- Closes the gap round a touchscreen in the front of a bench-top resin printer, so that resin running down the front stays out of the electrics behind.
- Datum: centre of the screen, on the front face of the fascia.
- Screen glass: 217 x 136 mm, corners R1, its face flush with the fascia.
- Fascia: acrylic, 4 mm thick, with an opening of 220.4 x 139.4 mm, corners R2.7. It can grow freely.
- Behind the fascia lies a metal plate with an opening of 218 x 137 mm, corners R1.5.
- The part goes in last, from the front, and may not stand proud of glass or fascia.
- Indoors, up to 20 K warmer than at assembly; occasional liquid acrylate resin, wiped off.
- No load but its own fit. 300 a year.

The gap to be sealed is 1.7 mm wide and 4 mm deep all round. I seal it with a closed ring of EPDM rubber, 2 mm wide, so it is squeezed by 0.3 mm, or 15%. That grip also holds it in place without glue.

The squeeze has to outlast the fascia's growth. At 20 K the acrylic opening widens by 220.4 x 0.00007 x 20 = 0.31 mm, or about 0.15 mm a side, which leaves half of it.

The ring is laser-cut in one piece from 3 mm sheet. It has no joint where resin could creep through, and 300 a year need no tool. At the fascia's own thickness of 4 mm, the ring would lie flush on the metal plate if nothing squeezed it. But solid rubber keeps its volume: pressed from 2 to 1.7 mm wide, it would swell to 4 x 2 / 1.7 = 4.7 mm deep and stand up to 0.7 mm proud of glass and fascia, which the brief forbids. At 3 mm the ring swells to only 3 x 2 / 1.7 = 3.5 mm, and stays about 0.5 mm below both faces. Its corners are R1 inside and R3 outside, which keeps the 2 mm width, and so the squeeze, round the bends. How well EPDM stands up to the resin is to be tested.

CAD program (FreeCAD, mm):

```python
"""Screen gasket, drawn unsqueezed. It is pressed in between screen and fascia until it sits on the metal plate.

The origin is the printer's: x right, y back, z up from the bench.
The centre of the screen, on the front face of the fascia, lies at (0, -223, 141).
"""

import FreeCAD as App
import Part
from FreeCAD import Vector

DEPTH = 447
FRONT_Y = -DEPTH / 2
FASCIA_Y, FASCIA_T = FRONT_Y + 0.5, 4
SCREEN_W, SCREEN_H, SCREEN_Z, SCREEN_R = 217, 136, 141, 1
SCREEN_GASKET, GASKET_T = 2, 3  # width and thickness; squeezed to 1.7 wide, it swells to 3.5 thick


def span(middle, size):
    return middle - size / 2, middle + size / 2


def grown(size, by):
    return size[0] + 2 * by, size[1] + 2 * by


def screen_outline(ys, margin):
    """The screen's glass, grown all round."""
    width, height = grown((SCREEN_W, SCREEN_H), margin)
    corner = Vector(span(0, width)[0], ys[0], span(SCREEN_Z, height)[0])
    box = Part.makeBox(width, ys[1] - ys[0], height, corner)
    edges = [e for e in box.Edges if e.BoundBox.YLength > (ys[1] - ys[0]) / 2]
    return box.makeFillet(SCREEN_R + margin, edges)


ys = (FASCIA_Y + FASCIA_T - GASKET_T, FASCIA_Y + FASCIA_T)  # it sits on the metal plate
gasket = screen_outline(ys, SCREEN_GASKET).cut(screen_outline(ys, 0))

result = gasket
Part.show(result)
```
